- What it does: closes one end of a linear axis's beam, and lets the drive belt be tensioned from outside.
- Beam: 60 square with 2 mm corners, four M5 threads on a 49 square. Heights count from its underside.
- Belt clamp: a block 38 wide, 10 thick, from height 2.5 to 58, with 3.5 mm corners. It starts flush on the beam's end and must be drawn outward by anything up to 5 mm, one belt tooth. It has M4 threads 14.5 either side of the middle, at heights 54.5 and 10.5.
- The belt pulls the block inward with up to 1,630 N, near height 56. In a crash, buffers push it outward with 3,900 N at height 43. It must not shift either way.
- Tools bolt to the outside with four M6 on 49 × 29, centred at height 30.
- 500 a year, dry indoor use.

The clamp needs 10 mm for itself and 5 mm to travel, so the plate is 20 thick with a pocket 15 deep. That leaves a 5 mm floor for the screws. The pocket has 0.15 mm of play round the block, which guides it.

Four countersunk M4 pass through the floor into the block. The upper pair lies almost in line with the belt and does the pulling, about 815 N each. The lower pair keeps the block upright. Their heads sink 0.2 mm below the face, so a tool seats flat.

Screws can pull but not push, so two M5 set screws in the floor, at height 39, press on the block and back it in a crash. Their centres are 4.7 mm from the pocket's side walls, where the floor is stiff.

The M5 heads are sunk 5.5 mm. The M6 tool threads are 8 deep, in the solid sides beside the pocket. I mill it from both faces in 6061-T6 and anodise it black.

CAD program (CadQuery, mm):

```python
"""Tension end plate."""

import cadquery as cq

PITCH = {3: 0.5, 4: 0.7, 5: 0.8, 6: 1}
CLEAR = {3: 3.4, 4: 4.5, 5: 5.5, 6: 6.6}
COUNTERBORE = {3: 6, 4: 8, 5: 9.5, 6: 11}
SUNK_HEAD = {3: (6.72, 2), 4: (8.96, 2.5)}  # ISO 10642: head, key
HEAD_BELOW = 0.2  # a countersunk head under a face that something seats on
RUN_OUT = 2  # pitches of drilled hole under a thread
LEAD_IN = 0.5
BEAM_W = 60
BEAM_R = 2
CORNER_PITCH = 49
LOAD_THREAD = 8
BELT_PITCH = 5
END_T, END_SINK, LOAD_HOLES = 20, 5.5, (CORNER_PITCH, 29)
BASE_W, BASE_T, BASE_R, CLAMP_Z0, CLAMP_Z1 = 38, 10, 3.5, 2.5, 58
CLAMP_PLAY = 0.15
TENSION_TRAVEL = BELT_PITCH
TENSION_X, TENSION_Z = 14.5, (54.5, 10.5)  # the upper pair of screws draws the belt clamp outward, the lower pair keeps it upright
TENSION_SPOTS = [(x, z) for z in TENSION_Z for x in (-TENSION_X, TENSION_X)]
LOCK_Z = 39
LOCK_SPOTS = [(-TENSION_X, LOCK_Z), (TENSION_X, LOCK_Z)]
SIDES = (-1, 1)


def four(across, along, middle=0):
    """The corners of a hole pattern."""
    return [(i * across / 2, middle + j * along / 2) for j in SIDES for i in SIDES]


CORNER_SPOTS = four(CORNER_PITCH, CORNER_PITCH, BEAM_W / 2)
LOAD_SPOTS = four(*LOAD_HOLES, BEAM_W / 2)

pocket = (
    cq.Workplane("XZ", origin=(0, 0, (CLAMP_Z0 + CLAMP_Z1) / 2))
    .rect(BASE_W + 2 * CLAMP_PLAY, CLAMP_Z1 - CLAMP_Z0 + 2 * CLAMP_PLAY)
    .extrude(-(BASE_T + TENSION_TRAVEL))
    .edges("|Y")
    .fillet(BASE_R)
)

plate = (
    cq.Workplane("XZ", origin=(0, 0, BEAM_W / 2))
    .rect(BEAM_W, BEAM_W)
    .extrude(-END_T)
    .edges("|Y")
    .fillet(BEAM_R)
    .cut(pocket)
)

result = (
    plate.faces(">Y")
    .workplane(origin=(0, 0, 0))
    .pushPoints(CORNER_SPOTS)
    .cboreHole(CLEAR[5], COUNTERBORE[5], END_SINK)
    .pushPoints(LOAD_SPOTS)
    .cskHole(6, 6 + 2 * LEAD_IN, 90, depth=LOAD_THREAD)
    .pushPoints(LOAD_SPOTS)
    .hole(6 - PITCH[6], depth=LOAD_THREAD + RUN_OUT * PITCH[6])
    .pushPoints(TENSION_SPOTS)
    .cskHole(CLEAR[4], SUNK_HEAD[4][0] + 2 * HEAD_BELOW, 90)
    .pushPoints(LOCK_SPOTS)
    .hole(5)
)
```
